Track roller that presses a rubber belt onto the soil.
- Datum: the roller's axis and mid-plane.
- The belt's smooth inner face runs 60 mm below the axis. Two rows of guide horns stand 25 mm up from it, between 17 and 34 mm to either side of the mid-plane.
- The frame's walls are 75 mm to either side.
- A fixed axle carries two ball bearings, 52 mm outside and 15 mm wide, with outer faces 61 mm from the mid-plane. Their inner rings are clamped. Outboard of each comes a shaft seal, 52 × 7 mm.
- Load: 2 kN, at walking pace or slower.
- Runs in wet soil and grit.
- 50 a year.

The belt fixes the tread at 120 mm diameter. The horns must pass through the middle, so a waist 76 mm wide is cut down to 66 mm diameter. That leaves 4 mm beside the horns and 2 mm above their tips. Two treads, each 32 mm wide, remain, and their outer edges are chamfered 3 mm.

The bearings sit directly under the treads, so the load doesn't bend the waist. Their seats are a light press fit and also take the seals. Each seat is 0.1 mm deeper than its bearing, because the inner rings are clamped and the balls would otherwise be squeezed sideways. A 44 mm bore joins the two seats and leaves an 11 mm wall in the waist.

At 140 mm long the roller clears each frame wall by 5 mm. It is turned from C45 bar.

CAD program (CadQuery, mm):

```python
"""Roller."""

import cadquery as cq

FRAME_GAP = 150
ROLLER_D = 120
WAIST_D = 66
WAIST_W = 76
BEARING_D = 52
BEARING_W = 15
BEARING_FLOAT = 0.1
WHEEL_BORE = 44
WHEEL_PLAY = 5
SPACER_W = 14


def turn(*outline):
    """Revolves an outline of (radius, z) about Z."""
    return cq.Workplane("XZ").polyline(outline).close().revolve(360, (0, 0, 0), (0, 1, 0))


def bearing_seats(span, width, tight):
    """Bore of a wheel that runs between walls this far apart: two seats for bearing and seal, with shoulders and lead-ins."""
    end, shoulder, r = span / 2 - WHEEL_PLAY, span / 2 - SPACER_W - width, (BEARING_D - tight) / 2
    half = [(WHEEL_BORE / 2, shoulder), (r, shoulder), (r, end - 1), (r + 1, end), (0, end)]
    return turn(*half, *[(x, -z) for x, z in half[::-1]])


result = (
    cq.Workplane("XY")
    .cylinder(FRAME_GAP - 2 * WHEEL_PLAY, ROLLER_D / 2)
    .edges("%CIRCLE")
    .chamfer(3)
    .cut(turn((WAIST_D / 2, -WAIST_W / 2), (ROLLER_D, -WAIST_W / 2), (ROLLER_D, WAIST_W / 2), (WAIST_D / 2, WAIST_W / 2)))
    .cut(bearing_seats(FRAME_GAP, BEARING_W + BEARING_FLOAT, 0.014))  # 52 M7
)
```
